The lowest link of a walking toy's leg hangs from two pins and ends in the foot. Put the hip at the origin and the knee on +x.

Both pins are 3.3 mm thick, with two opposite lugs at the tip, 1.4 mm wide and 2.6 mm in radius. Between each pin's shoulder and its lugs there are 3.4 mm. The knee is at (27, 0), and a second knee position at (21, 1.2) gives a longer step. In walking, the lugs stand at 60 to 125° from +x at the hip, and at 55 to 110° at the knee.

The ground is met at about (68, -19), through a soft silicone sleeve of 5 mm outside and 2.5 mm bore, 12 mm long. If a child holds the foot while the motor pushes, 7 N act across its end. The same piece must fit left and right legs. Yearly need: 1.6 million, moulded without slides.

To serve both sides of the toy, the leg is the same on both faces. It can simply be turned over, and the mould parts on its mid-plane.

Each pivot is a 3.5 mm hole with two notches for the lugs. At the hip they lie along x, at least 55° from the lugs in walking. At both knee holes they are turned to 135°, at least 25° away. The leg is 3 mm thick at the pivots, which leaves 0.4 mm of side play.

Elsewhere a 1.8 mm web carries a 3 mm rib along the middle, so it stays light and cools quickly in the mould. The outline narrows from the knee to 3.8 mm at the ankle.

The toe is a 3.2 mm round pin, 9.5 mm long, and stretches the 2.5 mm sleeve so that it grips. This is the weakest place: 7 N × 12 mm = 84 N mm makes 26 MPa. ABS yields at about 40 MPa.

CAD program (build123d, mm):

```python
"""Leg."""

import cmath
import functools
import math
from build123d import *

PLAY = 0.2  # running play of moulded pivots
LEAD_IN = 0.3
HIP_KNEE = 27
SPARE_KNEE = (21, 1.2)  # second stride setting: 36 mm in place of 25
LEG_T = 3
PIVOT_HOLE = 3.5
LUG_R = 2.6
LUG_W = 1.4
KNEE_NOTCH_ANGLE = 135
HIP_R, HIP_ARC = 4.5, (97, -86)
LEG_WEB_T, LEG_RIB_W, LEG_BOSS_D = 1.8, 2.2, 7.6
LEG_BACK = [(12, 5.3), (26, 4.2), (40, 0.1), (50, -4.6)]
LEG_FRONT = [(12, -3.9), (26, -4.3), (40, -7.2), (50, -10.6)]
LEG_SPINE = [(12, 0.8), (HIP_KNEE, 0), (40, -3.5), (50, -7.6)]
ANKLE, ANKLE_W, TOE_ANGLE = (58.5, -12.2), 3.8, -37
TOE_D, TOE_L = 3.2, 9.5


def polar(radius, degrees):
    point = cmath.rect(radius, math.radians(degrees))
    return point.real, point.imag


def turned(*points):
    """A solid of revolution about Z through (radius, z) points."""
    with BuildPart() as solid:
        with BuildSketch(Plane.XZ):
            with BuildLine():
                Polyline(*points, close=True)
            make_face()
        revolve(axis=Axis.Z)
    return solid.part


def pin(d, root, tip):
    """A straight pin along Z with a lead-in at its tip."""
    lead = math.copysign(LEAD_IN, tip - root)
    return turned((0, root), (d / 2, root), (d / 2, tip - lead), (d / 2 - LEAD_IN, tip), (0, tip))


def keyhole():
    """A pivot hole with two notches along X that pass the lugs."""
    with BuildSketch() as hole:
        Circle(LUG_R + PLAY)
        Rectangle(3 * LUG_R, LUG_W + 1.5 * PLAY, mode=Mode.INTERSECT)
        Circle(PIVOT_HOLE / 2)
    return hole.sketch


@functools.cache
def make_leg():
    """Hip at the origin, knee on +X, the same on both faces."""
    along = cmath.rect(1, math.radians(TOE_ANGLE))
    ankle = lambda side: (ANKLE[0] - side * along.imag, ANKLE[1] + side * along.real)
    spine = lambda side: [(0, side), *((x, y + side) for x, y in LEG_SPINE), ankle(side)]
    hip_back, hip_front = (polar(HIP_R, angle) for angle in HIP_ARC)
    with BuildPart() as leg:
        with BuildSketch():
            with BuildLine():
                ThreePointArc(hip_back, (-HIP_R, 0), hip_front)
                Spline(hip_back, *LEG_BACK, ankle(ANKLE_W / 2))
                Spline(hip_front, *LEG_FRONT, ankle(-ANKLE_W / 2))
                Line(ankle(ANKLE_W / 2), ankle(-ANKLE_W / 2))
            make_face()
        extrude(amount=LEG_WEB_T / 2, both=True)
        with BuildSketch():
            with BuildLine():
                back, front = spine(LEG_RIB_W / 2), spine(-LEG_RIB_W / 2)
                Spline(*back)
                Spline(*front)
                Line(back[0], front[0])
                Line(back[-1], front[-1])
            make_face()
            with Locations((0, 0), SPARE_KNEE, (HIP_KNEE, 0)):
                Circle(LEG_BOSS_D / 2)
        extrude(amount=LEG_T / 2, both=True)
        with Locations(Plane(origin=(*ANKLE, 0), z_dir=(along.real, along.imag, 0), x_dir=(0, 0, 1))):
            add(pin(TOE_D, -0.5, TOE_L))
        with BuildSketch():
            add(keyhole())
            with Locations(SPARE_KNEE, (HIP_KNEE, 0)):
                add(keyhole(), rotation=KNEE_NOTCH_ANGLE)
        extrude(amount=LEG_T, both=True, mode=Mode.SUBTRACT)
    return leg.part


result = make_leg()
```
